The front block closes the rod end of an electric press actuator and guides its 40 mm rod. We need 800 a year. Datum: front face, on the rod axis.

- Outline as the other body parts: 96 high, 94 wide, 100 over a ribbed band 26 high on each side.
- Customer's flange: 65 mm register, four M10 on 66 × 76.
- Feet: two M10 from below, 40 apart, at 18.
- Barrel: butts at 36; bore 70, outside 80. A 3 mm pin, 37 below the axis, clocks it.
- Four M8 tie rods on 83 × 44, up to 4.5 kN each; washers and 13 mm nuts stay behind the front face.
- Bought: rod bush 40 × 44 × 30, wiper 40 × 47 × 4, M6 flush nipple on top to feed the bush.
- Rubber stop ring, bore 55.5, 5 thick, against the barrel-side end.

A side pull on the rod puts 480 N on the bush. Expect dust and oil mist.

The outline is constant, so the block is sawn from a ribbed 6063-T6 extrusion, milled at both ends and anodised.

At the back, a 69.96 mm pilot, 5 long, centres the barrel, and a 55 mm boss, 3 long, centres the stop ring. The boss is 2 mm shorter than the ring, so rubber meets the piston first. The bush goes in from this side, up to a lip at 3 mm. The wiper goes in from the front, inside the 65 mm spigot.

The tie-rod nuts sit in pockets 18 deep and open to the sides. Washer and nut take 8.8 mm, so the nuts end 9 mm below the front face, and 18 mm of metal remains under them. Between a pocket and the nearest M10 flange hole there is still 3.6 mm.

The nipple's port is at 18 mm, over the middle of the bush. Its head sits in an 11 mm recess, 3.5 deep.

CAD program (CadQuery, mm):

```python
"""Front block. Its nipple greases the rod and its bush."""

import math
import cadquery as cq

LEAD_IN = 0.5  # chamfer at pilots and seats
PILOT_PLAY = 0.04  # comes off the spigot, not the bore
WIDTH, HEIGHT, SHOULDER_WIDTH, CORNER = 100, 96, 94, 1.5
BAND, SLOPE_END = 26, 60
RIB_COUNT, RIB_DEPTH = 10, 0.3
MOUNT_SPAN, MOUNT_THREAD, MOUNT_DEPTH = 40, 10, 15  # M10 feet on the underside
FRONT_L, SPIGOT_D, SPIGOT_L = 36, 65, 4
POCKET_W, POCKET_DEPTH = 19, 18
FLANGE_HOLES, FLANGE_DEPTH = (66, 76), 18  # M10 for the optional flange
PORT_D, PORT_DEPTH, PORT_THREAD = 11, 3.5, 6
WIPER_D = 47
WIPER_SEAT = 4.5
BUSH_D = 44
BUSH_L = 30
LIP_D = 41
BUSH_Z = (FRONT_L - BUSH_L) / 2
BOSS_L = 3  # carries the front buffer
BARREL_BORE, PILOT_L = 70, 5  # the barrel's bore, H8, and how far the pilot goes into it
PIN_SUNK = 6
PIN_R = 37
PIN_PRESS = 2.98
PIN_DRILL = 2.8
TIE_D = 8
TIE_SPAN = (83, 44)
BUFFER_BOSS_D = 55
PITCH = {2.5: 0.45, 3: 0.5, 4: 0.7, 5: 0.8, 6: 1, 8: 1.25, 10: 1.5}
TAP_DRILL = {2.5: 2.05, 3: 2.5, 4: 3.3, 5: 4.2, 6: 5, 8: 6.8, 10: 8.5}
CLEAR = {2.5: 2.9, 3: 3.4, 4: 4.5, 5: 5.5, 6: 6.6, 8: 9, 10: 11}
DRILL_POINT = 140
PORT_TAP_L = 8


def all_round(quarter):
    """A closed outline from its first quadrant, symmetric about both axes."""
    half = quarter + [(-x, y) for x, y in reversed(quarter)]
    return half + [(-x, -y) for x, y in half]


def body_outline():
    """Flat top and underside; each side rises to a finely ribbed band."""
    ribs = [(WIDTH / 2 - RIB_DEPTH * (k % 2), k * BAND / 2 / RIB_COUNT) for k in range(RIB_COUNT)]
    side, top = SHOULDER_WIDTH / 2, HEIGHT / 2
    return list(dict.fromkeys(all_round(ribs + [(WIDTH / 2, BAND / 2), (side, SLOPE_END / 2), (side, top - CORNER), (side - CORNER, top)])))


def turned(points):
    """A turned shape, from (diameter, z) points."""
    return cq.Workplane("XZ").polyline([(d / 2, z) for d, z in points]).close().revolve(360, (0, 0, 0), (0, 1, 0))


def drilled(mouths, steps):
    """Stepped holes below the points of a workplane, from (diameter, depth) steps."""
    tool = turned([(0, 0)] + [(d, -depth) for d, depth in steps]).val()
    return mouths.eachpoint(lambda at: tool.moved(at), True)


def drill_end(d, depth):
    """The full-width end of a drilled hole and its tip."""
    return [(d, depth), (0, depth + d / 2 / math.tan(math.radians(DRILL_POINT / 2)))]


def tap_drill_depth(size, depth):
    return depth + math.ceil(2 * PITCH[size])


def tapped(mouths, size, depth):
    drill = TAP_DRILL[size]
    return drilled(mouths, [(size, 0), (size, depth), (drill, depth)] + drill_end(drill, tap_drill_depth(size, depth)))


def spigot(d, root, end):
    """A round pilot from z = root, with a lead-in at its end."""
    back = math.copysign(LEAD_IN, root - end)
    return turned([(0, root), (d, root), (d, end + back), (d - 2 * LEAD_IN, end), (0, end)])


def seat(d, mouth, floor):
    """A bore from z = mouth, with a lead-in."""
    inward = math.copysign(LEAD_IN, floor - mouth)
    return turned([(0, mouth), (d + 2 * LEAD_IN, mouth), (d, mouth + inward), (d, floor), (0, floor)])


def pin_hole(z):
    """Reamed for the pin that clocks the barrel."""
    mouth = cq.Workplane("XY", origin=(0, -PIN_R, z))
    return drilled(mouth, [(PIN_PRESS, 0), (PIN_PRESS, PIN_SUNK), (PIN_DRILL, PIN_SUNK)] + drill_end(PIN_DRILL, PIN_SUNK + 1))


def grease_port(top, z):
    """A sunk seat for a flush nipple, drilled through to the bore."""
    mouth = cq.Workplane("ZX", origin=(0, top, z))
    thread_end, drill = PORT_DEPTH + PORT_TAP_L, TAP_DRILL[PORT_THREAD]
    return drilled(mouth, [
        (PORT_D, 0), (PORT_D, PORT_DEPTH),
        (PORT_THREAD, PORT_DEPTH), (PORT_THREAD, thread_end),
        (drill, thread_end), (drill, top), (0, top),
    ])


front_face = cq.Workplane(cq.Plane(origin=(0, 0, 0), xDir=(1, 0, 0), normal=(0, 0, -1)))
underside = cq.Workplane("XZ", origin=(0, -HEIGHT / 2, FRONT_L / 2))

block = (
    cq.Workplane("XY")
    .polyline(body_outline())
    .close()
    .extrude(FRONT_L)
    .union(spigot(SPIGOT_D, 0, -SPIGOT_L))
    .union(spigot(BARREL_BORE - PILOT_PLAY, FRONT_L, FRONT_L + PILOT_L))
    .union(spigot(BUFFER_BOSS_D, FRONT_L + PILOT_L, FRONT_L + PILOT_L + BOSS_L))
    .cut(cq.Workplane("XY", origin=(0, 0, -SPIGOT_L)).circle(LIP_D / 2).extrude(SPIGOT_L + BUSH_Z))
    .cut(seat(WIPER_D, -SPIGOT_L, WIPER_SEAT - SPIGOT_L))
    .cut(seat(BUSH_D, FRONT_L + PILOT_L + BOSS_L, BUSH_Z))
)

# pockets for the tie-rod nuts, open to the sides
pockets = (
    cq.Workplane("XY")
    .rarray(TIE_SPAN[0] + POCKET_W, TIE_SPAN[1], 2, 2)
    .slot2D(2 * POCKET_W, POCKET_W)
    .extrude(POCKET_DEPTH)
)
tie_holes = cq.Workplane("XY").rarray(*TIE_SPAN, 2, 2).circle(CLEAR[TIE_D] / 2).extrude(FRONT_L)

block = (
    block.cut(pockets)
    .cut(tie_holes)
    .cut(tapped(front_face.rarray(*FLANGE_HOLES, 2, 2), MOUNT_THREAD, FLANGE_DEPTH))
    .cut(tapped(underside.pushPoints([(MOUNT_SPAN / 2, 0), (-MOUNT_SPAN / 2, 0)]), MOUNT_THREAD, MOUNT_DEPTH))
    .cut(grease_port(HEIGHT / 2, FRONT_L / 2))
    .cut(pin_hole(FRONT_L))
)

result = block
```
